- Joins the tops of a robot's two uprights and carries its display head; cables run through it.
- Datum: midway between the uprights' top faces; x forward, y left, z up along them.
- Uprights: 96 mm wide in x, y from ±221 to ±248. M6 threads at (±36, ±239), 6 mm dowels at (±10, ±230), cables at (22, ±237).
- Head bracket: M4 at (2, ±14) and (30, ±28), above a 1.5 mm cover strip whose top is z = 152.
- A lid of 50 x 254 mm closes the crossbar's underside, z = 112; M3 at (0, ±119). Its 16 mm push button at (0, -40) reaches up to z = 127.
- The cover strip has two hooks, 20 mm wide and 2 mm thick, that drop in at y = ±243.
- Loads: 100 N forward on the crossbar at z = 137; 100 N on the screen, 123 mm off centre.
- Cables come up inside the closed uprights, plugs first. From there on they must be laid in, not threaded.
- 3,000 a year.

Cables that are laid in need an open channel, so the arch is a trough, open upward and outward, which the cover strip closes. One die casting in A380 forms legs, corners and crossbar together, and a slide forms the channel.

The underside is 3 mm thick and the ends 6 mm, where the M6 screws clamp. The forward push gives each leg 50 N × 0.137 m = 6.9 N m. Its two screws, 72 mm apart, carry that as a couple of about 95 N. Dowel holes of 6.1 mm place the arch on the uprights, and 12 mm holes let the cables in; each cable is still threaded through these, plug first. That misses the brief. Each hole must be milled open to the arch's outer face, as a 12 mm slot that takes the cable from the side and that the cover strip then closes. The slot stays 3 mm clear of the M6 screw's head, and needs an edge strip in place of a bush.

Four bosses rise through the channel with M4 threads 9.5 mm deep, so the head's load goes straight into the casting. Two openings of about 33 x 89 mm under the crossbar give access to the cables behind the lid, and the right one lets the lid's button through. A slot in each end takes a hook of the cover strip.

CAD program (CadQuery, mm):

```python
"""Arch."""

import math
import cadquery as cq

SIDES = (1, -1)  # left, right
CLEAR = {3: 3.4, 4: 4.5, 5: 5.5, 6: 6.6, 10: 10.5}  # clearance holes by thread size
WALL = 3  # the underside and the inner walls of the legs
POST_IN = 221
POST_OUT = 248
POST_HALF = 48
POST_FLAT = 26
POST_BEVEL = 12
OUTER_PORTS, INNER_PORTS = ((-36, 239), (36, 239)), ((-10, 230), (10, 230))  # x, y of the M6 screws and of the dowels in an upright
DOWEL_D = 6
CABLE_WAY, WAY_D = (22, 237), 12  # x, y of the leads in an upright, and the holes for their bushes
ARCH_HIGH, ARCH_UNDER, ARCH_R_OUT, ARCH_R_IN, ARCH_FLOOR, CAP_T, CAP_HALF = 152, 112, 100, 70, 6, 1.5, 46
HOOK_WIDE = 20
HOOK_T = 2
HOOK_Y = 244
END_STOCK = 1.2  # on the cast ends of the arch
LID_SCREW_Y = 119
BRACKET_SCREWS = [(x, s * y) for x, y in ((2, 14), (30, 28)) for s in SIDES]


def tan(degrees):
    return math.tan(math.radians(degrees))


def both(points):
    """The points on the left, and their mirror images on the right."""
    return [(x, s * y) for x, y in points for s in SIDES]


def arch_sweep(profile, half, top, radius, splay=0, corner_r=0):
    """What an inverted U encloses, its edge shaped by profile: (x, distance outside the U) from back to front.

    corner_r rounds the two corners next to the outermost ones.
    """
    y, z = half - radius, top - radius
    back, front = profile[0][0], profile[-1][0]
    section = cq.Sketch().polygon([(back, 0), *((x, radius + k) for x, k in profile), (front, 0), (back, 0)])
    if corner_r:
        section = section.vertices(">>Y[-2]").fillet(corner_r).reset()

    def placed(degrees):
        a = math.radians(degrees)
        plane = cq.Plane(origin=(0, y, z), xDir=(1, 0, 0), normal=(0, -math.sin(a), math.cos(a)))
        return cq.Workplane(plane).placeSketch(section)

    leg = placed(splay).extrude(-(z + 30))
    corner = placed(splay).revolve(90 - splay, (0, 0, 0), (1, 0, 0))
    flat = placed(90).extrude(y)
    core = cq.Workplane("XY", origin=(back, 0, -30)).box(front - back, y + 9, z + 30, centered=False)
    return leg.union(corner).union(flat).union(core).mirror("XZ", union=True)


def arch_inside(wall=0, splay=0):
    """The opening under the arch; the flat has a slight crown, the draft from the middle."""
    half = [(POST_FLAT + 6 - wall * 0.3, 0.5 + wall), (POST_HALF + 4, POST_BEVEL + 2.9 + wall * 1.3)]
    profile = [*((-x, k) for x, k in half[::-1]), (0, wall), *half]
    return arch_sweep(profile, POST_IN, ARCH_UNDER, ARCH_R_IN, splay, 16 - wall)


def arch_channel():
    """The hollow of the arch, open upward and outward, less its bosses; a slide forms it."""
    low, high = ARCH_FLOOR, ARCH_HIGH + 60
    x_low, x_high = (CAP_HALF - 2 - (ARCH_HIGH - z) * tan(1) for z in (low, high))  # leaves the cap a land of 2 or more
    wedge = (
        cq.Workplane("XZ")
        .polyline([(-x_low, low), (x_low, low), (x_high, high), (-x_high, high)])
        .close()
        .extrude(300, both=True)
    )

    length = ARCH_HIGH - CAP_T - ARCH_UNDER
    boss = cq.Solid.makeCone(
        7.4 / 2, 7.4 / 2 + length * tan(1), length, cq.Vector(0, 0, ARCH_HIGH - CAP_T), cq.Vector(0, 0, -1)
    )
    bosses = cq.Workplane("XY").pushPoints(BRACKET_SCREWS).eachpoint(lambda loc: boss.moved(loc))
    channel = wedge.cut(arch_inside(WALL, 1.5)).cut(bosses)

    depth = 14
    k = depth * tan(3)
    upper = cq.Sketch().rect(34, 90).vertices().fillet(6).reset()
    lower = cq.Sketch().rect(34 - 2 * k, 90 - 2 * k).vertices().fillet(6 - k).reset()
    for s in SIDES:
        hatch = (
            cq.Workplane("XY", origin=(0, s * 67, ARCH_UNDER + 8))
            .placeSketch(upper, lower.moved(cq.Location(cq.Vector(0, 0, -depth))))
            .loft(ruled=True)
        )
        channel = channel.union(hatch)

    y0, y1 = HOOK_Y - HOOK_T - 0.3, HOOK_Y - 0.05
    z0, z1 = -END_STOCK - 0.5, ARCH_FLOOR + 1
    k = (z1 - z0) * tan(2)
    for s in SIDES:
        slot = (
            cq.Workplane("XY", origin=(0, s * (y0 + y1) / 2, z0))
            .rect(HOOK_WIDE + 0.6, y1 - y0)
            .workplane(offset=z1 - z0)
            .rect(HOOK_WIDE + 0.6 + 2 * k, y1 - y0 + 2 * k)
            .loft(ruled=True)
        )
        channel = channel.union(slot)
    return channel


edge = [(POST_HALF - 9, 0), (CAP_HALF, -0.2), (POST_HALF, -2.2)]
arch = arch_sweep(
    [*((-x, k) for x, k in edge[::-1]), *edge], POST_OUT - CAP_T, ARCH_HIGH - CAP_T, ARCH_R_OUT - CAP_T
)
below = cq.Workplane("XY", origin=(0, 0, -40)).box(120, 600, 40, centered=(True, True, False))
arch = arch.cut(arch_inside()).cut(below).cut(arch_channel())

ports = (
    cq.Workplane("XY")
    .pushPoints(both(OUTER_PORTS)).circle(CLEAR[6] / 2).extrude(ARCH_FLOOR)
    .pushPoints(both(INNER_PORTS)).circle((DOWEL_D + 0.1) / 2).extrude(ARCH_FLOOR)
    .pushPoints(both([CABLE_WAY])).circle(WAY_D / 2).extrude(ARCH_FLOOR)
)
bracket_holes = cq.Workplane("XY", origin=(0, 0, ARCH_HIGH - 11)).pushPoints(BRACKET_SCREWS).circle(2).extrude(11)
lid_holes = (
    cq.Workplane("XY", origin=(0, 0, ARCH_UNDER - 1))
    .pushPoints(both([(0, LID_SCREW_Y)]))
    .circle(1.5)
    .extrude(WALL + 2)
)
arch = arch.cut(ports).cut(bracket_holes).cut(lid_holes)

result = arch
```
